Grease pumped into this cylinder tightens a crawler's track. Distances run forward from the bulkhead it pushes against.

- Bulkhead: 20 mm thick, with a 20 mm hole on the axis and an M8 set screw from below.
- Plunger: 40 mm diameter, 104 mm long, its last 6 mm reduced to 34. A seat at its front end stands at 128 mm fully back and 193 mm fully forward. The cylinder must stop the seat at 128.
- Thrust reaches 39 kN, which is 310 bar.
- A grease valve with an M10 x 1 thread, standing 20 mm out, must face outboard behind an opening from 86 to 180 mm. The frame wall is 67 mm from the axis.
- Grease must enter even with the plunger fully back.
- A roof lies 52 mm from the axis.
- 400 a year.

The body is 128 mm long, so its front face is the stop. The bore starts at 22 mm, 2 mm behind the plunger's end when fully back.

The valve's port is at 97 mm, inside the opening and behind a U-cup seal at 115. A plunger that is fully back covers the port, so the bore is widened to 42 mm from 28 to 103 mm and grease flows past to the reduced tip.

Outside diameter is 68 mm. The thinnest wall is at the 50 mm seal groove: 31 × (34² + 25²) / (34² − 25²) = 104 MPa, safe in C45.

A 19.8 mm tail locates in the bulkhead. Its two flats, 16 apart, let the set screw hold it and turn the valve outboard. The shoulder carries the thrust at 12 MPa. Everything but the flats and port is turned.

The model, in build123d:

```python
"""Grease cylinder. The bore is widened behind the port, so that grease gets past the plunger when it is fully home."""

import math
from build123d import *

BULKHEAD_X = 425
BULKHEAD_T = 20
YOKE_X = 870
SPRING_FITTED = 240
SEAT_T = 12
ADJUST = 45
PLUNGER_D = 40
CYLINDER_D = 68
CYLINDER_BASE = 22
CYLINDER_TAIL = 20
CYLINDER_FLATS = 16
GREASE_PORT, GREASE_SPOT, GREASE_FLAT, GREASE_ROOM, ROD_SEAL_AT = 97, 16, 32, (42, 103), 115
CYLINDER_X = BULKHEAD_X + BULKHEAD_T
SEAT_X = YOKE_X - SPRING_FITTED - SEAT_T
CYLINDER_L = SEAT_X - ADJUST - CYLINDER_X


def corners(profile):
    """The points of a profile. A corner given as (r, z, c) is chamfered by c."""
    points = []
    for before, (r, z, *c), after in zip(profile[-1:] + profile[:-1], profile, profile[1:] + profile[:1]):
        for other in (before, after) if c else ():
            share = c[0] / math.dist((r, z), other[:2])
            points.append((r + (other[0] - r) * share, z + (other[1] - z) * share))
        if not c:
            points.append((r, z))
    return points


def section(profile):
    """The half section of a turned piece."""
    with BuildSketch(Plane.XZ) as sketch:
        with BuildLine():
            Polyline(*corners(profile), close=True)
        make_face()
    return sketch.sketch


def groove(r, floor, z0, z1):
    return [(r, z0), (floor, z0), (floor, z1), (r, z1)]


ROD_SEAL, TAIL_L = (PLUNGER_D, PLUNGER_D + 10, 7), BULKHEAD_T - 1
CYLINDER = [(0, -TAIL_L), (CYLINDER_TAIL / 2 - 0.1, -TAIL_L, 1), (CYLINDER_TAIL / 2 - 0.1, 0), (CYLINDER_D / 2, 0, 0.5), (CYLINDER_D / 2, CYLINDER_L, 1), (PLUNGER_D / 2, CYLINDER_L, 1),
            *groove(PLUNGER_D / 2, ROD_SEAL[1] / 2, ROD_SEAL_AT + 8, ROD_SEAL_AT), *groove(PLUNGER_D / 2, GREASE_ROOM[0] / 2, GREASE_ROOM[1], CYLINDER_BASE + 6),
            (PLUNGER_D / 2, CYLINDER_BASE), (0, CYLINDER_BASE)]

with BuildPart() as cylinder:
    revolve(section(CYLINDER), Axis.Z)
    with Locations(Plane((GREASE_FLAT, 0, GREASE_PORT), z_dir=(1, 0, 0))):
        Cylinder(GREASE_SPOT / 2, 5, align=(Align.CENTER, Align.CENTER, Align.MIN), mode=Mode.SUBTRACT)
        Hole(10 / 2, GREASE_FLAT)  # M10 x 1
    with BuildSketch():
        Circle(CYLINDER_TAIL)
        Rectangle(2 * CYLINDER_TAIL, CYLINDER_FLATS, mode=Mode.SUBTRACT)  # the set screw's flat turns the valve to the access hole
    extrude(amount=-TAIL_L, mode=Mode.SUBTRACT)

result = cylinder.part
```
